- Holds one side of a drone's lift-out spray tank down; opened by thumb, in gloves.
- Datum: pivot axis at a beam's flat underside; x outward from the tank, y along the beam.
- Beam: from x −16 to 9. It has a 5 mm hole at y 75 for a catch.
- Pivot: a sleeve, 8.06 in diameter, under an M5 steel rivet nut's head, 10 across and 1 high. A washer lies 5 below the beam, and a spring washer takes 0.7 of that and presses upward.
- Tank: side wall at x −21.5, with a pocket 44 wide and 18 deep. The pocket's floor is 5.3 below the beam. The tank can shift 1.5 sideways.
- Turns 90° between shut and open, and needs a stop at both.
- The tank pulls up with 325 N in a hard jolt.
- Spray, mud; 4,000 a year.

The rising tank should push the latch against the beam. So a flat tongue reaches over the pocket's floor and lies under the beam. It is 4.3 thick, which fills the pivot's room and leaves 1 above that floor.

The tongue reaches x −35: 13.5 into the pocket, or 12 with the tank shifted. It is 40 wide. Even with all 325 N at its tip, 19 beyond the beam's edge, it sees 325 × 19 / 123 = 50 MPa, against about 110 for damp PA6-GF30. The latch then pries on its screw, which stands 16 behind that edge, with 325 × 19 / 16 = 386 N. The M5 screw and its rivet nut hold several times that.

A lever, 18 × 2.8, runs along the beam to a 4 mm peg that enters the hole by 2. One side of the peg is a 40° ramp, so it snaps in by itself; the other is square, so it opens only when a thumb dips the lever. That strains it about 0.4%. The lever's end carries a raised grip.

One rib bears on the beam's outer side both shut and open. The latch is moulded, gated at the tongue's tip so that the fibres run along tongue and lever.

The part in CadQuery (millimetres):

```python
"""Tank latch. The rising tank presses the tongue against the beam. A thumb dips the lever, which frees the peg, and draws it outward;
one rib stops it on the beam's side, shut and open"""

import math
import cadquery as cq

DRAFT = 1.0
BODY_WALL = 4
ROOT_FILLET = 1
BEAM_W = 25
BEAM_X = 139.5
TANK_LATCH_X = 143
TANK_LATCH_BORE = 8.3
TONGUE_R = 35
TONGUE_W = 40
LEVER_L = 75
LEVER_W = 18
LEVER_T = 2.8
LEVER_TAPER = 5
PEG_D = 4
PEG_H = 2
PEG_RAMP = 40
THUMB_W, THUMB_REACH, STOP_T, STOP_H, STOP_MARGIN = 18, 25, 2.5, 4, 2
RIVET_HEAD_D = 10
RIVET_HEAD_T = 1
LATCH_SPRING_GAP = 0.7  # a wave washer keeps the latch against the beam, and open when it is left so
TANK_LATCH_T = RIVET_HEAD_T + BODY_WALL - LATCH_SPRING_GAP
BEAM_INBOARD, BEAM_OUTBOARD = BEAM_X - BEAM_W / 2 - TANK_LATCH_X, BEAM_X + BEAM_W / 2 - TANK_LATCH_X
LEVER_ROOT = BEAM_INBOARD + TONGUE_W


def tan(degrees):
    return math.tan(math.radians(degrees))


def drafted(z0, z1, d, draft=DRAFT):
    """A boss or core pin of diameter d at z0, which narrows toward z1 (widens, with a negative draft)."""
    height = z1 - z0
    return cq.Workplane(obj=cq.Solid.makeCone(d / 2, d / 2 - tan(draft) * height, height, cq.Vector(0, 0, z0)))


def rib(x0, y0, z0, length):
    """A drafted rib, STOP_T thick, which runs along y."""
    return (
        cq.Workplane("XY", origin=(0, 0, z0))
        .moveTo(x0, y0)
        .rect(STOP_T, length, centered=False)
        .extrude(STOP_H, taper=DRAFT)
    )


outer, low, leaf, end = BEAM_OUTBOARD + STOP_T, -TANK_LATCH_T, LEVER_T - TANK_LATCH_T, LEVER_L + THUMB_W / 2
stop_end = LEVER_ROOT - LEVER_TAPER - STOP_MARGIN
grip_x, grip_y = THUMB_REACH - STOP_T - STOP_MARGIN, end - THUMB_W + STOP_MARGIN
tongue_end = outer + 2 * STOP_MARGIN

plan = (
    cq.Sketch()
    .circle(TONGUE_R)
    .push([((tongue_end - 2 * TONGUE_R) / 2, (BEAM_INBOARD + LEVER_ROOT) / 2)])
    .rect(tongue_end + 2 * TONGUE_R, TONGUE_W, mode="i")
    .push([(0, LEVER_L / 2)])
    .rect(LEVER_W, LEVER_L)
    .push([((THUMB_REACH - LEVER_W / 2) / 2, LEVER_L)])
    .rect(LEVER_W / 2 + THUMB_REACH, THUMB_W)
    .reset()
    .clean()
    .vertices()
    .fillet(3)
    .reset()
)
part = cq.Workplane("XY", origin=(0, 0, low)).placeSketch(plan).extrude(TANK_LATCH_T, taper=DRAFT)

# The lever is thinner than the tongue
part = part.cut(
    cq.Workplane("YZ")
    .polyline([(LEVER_ROOT - LEVER_TAPER, 0), (LEVER_ROOT, leaf), (end + 1, leaf), (end + 1, 1)])
    .close()
    .extrude(TONGUE_R, both=True)
)

# The stop and the thumb's grip, with filleted roots clear of the beam
part = part.union(rib(BEAM_OUTBOARD, BEAM_OUTBOARD, 0, stop_end - BEAM_OUTBOARD))
part = part.union(rib(grip_x, grip_y, leaf, THUMB_W - 2 * STOP_MARGIN))
stop_root = cq.selectors.BoxSelector(
    (BEAM_OUTBOARD + 1, BEAM_OUTBOARD + 1, -0.1), (outer + 0.5, stop_end + 0.5, 0.1)
)
grip_root = cq.selectors.BoxSelector(
    (grip_x - 0.5, grip_y - 0.5, leaf - 0.1), (grip_x + STOP_T + 0.5, end - STOP_MARGIN + 0.5, leaf + 0.1)
)
part = part.edges(stop_root + grip_root).fillet(ROOT_FILLET)

# The peg, with its ramp
ramp_top = -0.5 + PEG_D * tan(PEG_RAMP)
ramp = (
    cq.Workplane("XZ")
    .polyline([(-PEG_D / 2, -0.5), (PEG_D / 2, ramp_top), (-PEG_D / 2, ramp_top)])
    .close()
    .extrude(PEG_D, both=True)
)
part = part.union(drafted(leaf, PEG_H, PEG_D).cut(ramp).translate((0, LEVER_L, 0)))

# The rivet's bore and the recess for its head
part = part.cut(drafted(low, 0, TANK_LATCH_BORE, -DRAFT))
part = part.cut(drafted(-RIVET_HEAD_T - 0.3, 0, RIVET_HEAD_D + 1, -DRAFT))

result = part
```
